Between a welding robot's tool flange and its torch holder goes an adapter, 400 a year. The flange's front face is zero. It is 90 mm across and 7 mm thick, with six M4 threads on an 80 mm circle, a 4 mm dowel standing out 4 mm at 40 mm radius midway between two of them, and opposite it a 4 mm gauge hole that must stay reachable from the front. The torch holder starts at +35 mm with a 60 mm insulating disc. Four M4 screws on a 44 mm circle, the first 45 degrees from the dowel, come from the adapter's inside, in insulating bushes 5.8 mm across with 9 mm flanges. The holder's 28 mm sleeve runs back through the centre, with a 4.2 mm lead beside it at 17.8 mm radius, in line with the dowel. If the torch is caught, the wrist can put about 23 N m of bending on the flange. Spatter is normal.

The adapter is round and hollow, so it is turned from 6061-T6, then notched and drilled. A rim 98 mm across reaches 4 mm back over the tool flange and centres on it, and a 4.1 mm hole over the dowel sets the angle.

From the rim a cone narrows to 60 mm at the insulating disc, with a wall that thins from 10 mm to about 5 mm. Bending of 23 N m adds at most about 190 N to one of the six flange screws, so M4 is enough. Their heads would foul the cone, so a 10 mm slot is milled at each, leaving 6 mm under the head, 3 mm of wall beside it and a straight way for the key. A seventh slot opens the gauge hole.

The front wall is 6 mm thick. Inside it the cavity is still 54 mm wide, just enough for the bushes' flanges on their 44 mm circle. The sleeve has a 28.1 mm hole and the lead a 5 mm one. The part is tumbled and black anodised.

The part in CadQuery (millimetres):

```python
"""Torch mount. z points to the torch, and the tool flange's front face, the brief's zero, lies at z = 220; the dowel is on +x."""

import cadquery as cq

WRIST = 220
LEAD_IN = 0.5
LARGE_SLIP = 0.12  # large pilots, and those in plastics
CLEAR = 4.5
TOOL_FLANGE_D = 90
BOLT_PCD, GRIP = 80, 6  # grip: what the screws clamp
TOOL_DOWEL = (40, 0)
SENSOR_X = 258
MOUNT_FRONT, MOUNT_WALL, BUSH_OUTSIDE = SENSOR_X - 3, 6, 5.8
SENSOR_PCD = 44
TOOL_ZERO = [(-40, 0)]  # the gauge pin passes here into the tool flange's gauge hole

MOUNT_LIP = WRIST - 4
MOUNT_D = 98
MOUNT_WAIST = 60
SLEEVE_D = 28
SENSOR_LEAD_R = 17.8

# Corners (radius, z) of half the turned piece, with a lead-in on each square outer edge
outer_r = MOUNT_D / 2
flange_r = TOOL_FLANGE_D / 2
sleeve_r = (SLEEVE_D + LARGE_SLIP) / 2
inner_z = MOUNT_FRONT - MOUNT_WALL
section = [
    (outer_r - LEAD_IN, MOUNT_LIP),
    (outer_r, MOUNT_LIP + LEAD_IN),
    (outer_r, WRIST + 7 - LEAD_IN),
    (outer_r - LEAD_IN, WRIST + 7),
    (42, WRIST + 7),
    (MOUNT_WAIST / 2, MOUNT_FRONT),
    (sleeve_r + LEAD_IN, MOUNT_FRONT),
    (sleeve_r, MOUNT_FRONT - LEAD_IN),
    (sleeve_r, inner_z + LEAD_IN),
    (sleeve_r + LEAD_IN, inner_z),
    (27, inner_z),
    (32, WRIST + 18),
    (32, WRIST + LEAD_IN),
    (32 + LEAD_IN, WRIST),
    (flange_r, WRIST),
    (flange_r, MOUNT_LIP + LEAD_IN),
    (flange_r + LEAD_IN, MOUNT_LIP),
]
piece = cq.Workplane("XZ").polyline(section).close().revolve(360, (0, 0, 0), (0, 1, 0))

# Flats for the screw heads and the gauge pin
bolt_seat = cq.Workplane("XY", origin=(0, 0, WRIST + GRIP))
flat = bolt_seat.center((35 + 58) / 2, 0).rect(58 - 35, 2 * 5.1).extrude(22).edges("|Z").fillet(5)
for angle in (*range(30, 360, 60), 180):
    piece = piece.cut(flat.rotate((0, 0, 0), (0, 0, 1), angle))

# Screw holes and gauge hole
piece = piece.cut(bolt_seat.polarArray(BOLT_PCD / 2, 30, 360, 6).circle(CLEAR / 2).extrude(-7))
piece = piece.cut(bolt_seat.pushPoints(TOOL_ZERO).circle(CLEAR / 2).extrude(-7))

# Sensor bushes and lead
front = cq.Workplane("XY", origin=(0, 0, MOUNT_FRONT))
piece = piece.cut(
    front.polarArray(SENSOR_PCD / 2, 45, 360, 4).circle((BUSH_OUTSIDE + 0.2) / 2).extrude(-(MOUNT_WALL + 1))
)
piece = piece.cut(front.center(SENSOR_LEAD_R, 0).circle(5 / 2).extrude(-(MOUNT_WALL + 1)))

# Blind dowel hole with a drill point
dowel_r, dowel_depth = 4.1 / 2, 5
dowel_hole = (
    cq.Workplane("XZ", origin=(TOOL_DOWEL[0], TOOL_DOWEL[1], WRIST))
    .polyline([(0, 0), (dowel_r, 0), (dowel_r, dowel_depth), (0, dowel_depth + 0.36 * dowel_r)])
    .close()
    .revolve(360, (0, 0, 0), (0, 1, 0))
)
result = piece.cut(dowel_hole)
```
